- Holds a small servo motor under a robot's elbow and lets its belt be tensioned.
- Datum: motor axis; x points away from the driven pulley, y across.
- Motor: 40 mm square flange, 30 mm pilot 2.5 high, four M3 screws on a 46 circle at 45°, reaching 3 mm past the flange.
- The plate lies between the motor's flange and two cast lugs, 10 mm thick, with slots 5.5 wide at (5, ±29) that run 1.5 mm each way along x. M4 screws come through the slots from the far side, where a nut could not be held on the motor's side.
- Room: up to x −4 the motor well is 46 wide; beyond that there are 36 mm either side of the axis.
- Belt pull up to about 30 N, plus tension.
- 800 a year.

The loads are small and the part is flat, so it is laser-cut from 4 mm S235, tapped and zinc-plated.

Nobody can hold a nut behind the plate, so the plate is the nut: the two M4 holes at (5, ±29) are tapped, and the slots stay in the casting. At 4 mm they have nearly six turns, and the motor's M3 screws, 3 mm in, hold by six. Steel keeps those threads sound when a fitter tensions the belt again and again.

A 30.3 mm window centres the motor's pilot, which is 2.5 high and so stays inside the plate's thickness. The outline is a 42 mm body that passes down the 46 mm well, with two ears that reach 34.5 mm either side. The ears begin at x −2, so that they clear the end of the well even when the motor slides 1.5 mm toward the pulley.

CAD program (CadQuery, mm):

```python
"""J4 motor plate."""

import cadquery as cq

THICKNESS = 4
MOTOR_PCD = 46
MOTOR_M = 3
MOTOR_PILOT = 30
LOCKING_M = 4
J4_PLATE_SCREWS = [(5, 29), (5, -29)]

half = [(21, 21), (11, 34.5), (-2, 34.5), (-2, 21), (-21, 21)]
outline = half + [(a, -b) for a, b in half[::-1]]

piece = cq.Workplane("XY").polyline(outline).close().extrude(THICKNESS)

# outer corners, then the inner corners beside the tabs
piece = piece.edges("|Z and (>X or <X or >Y or <Y)").fillet(3)
piece = piece.edges("|Z").edges(cq.selectors.BoxSelector((-3, -22, -1), (-1, 22, THICKNESS + 1))).fillet(2)

result = (
    piece.faces(">Z")
    .workplane(origin=(0, 0, 0))
    .hole(MOTOR_PILOT + 0.3)
    # motor screws
    .polarArray(MOTOR_PCD / 2, 45, 360, 4)
    .hole(MOTOR_M)
    # locking screws
    .pushPoints(J4_PLATE_SCREWS)
    .hole(LOCKING_M)
)
```
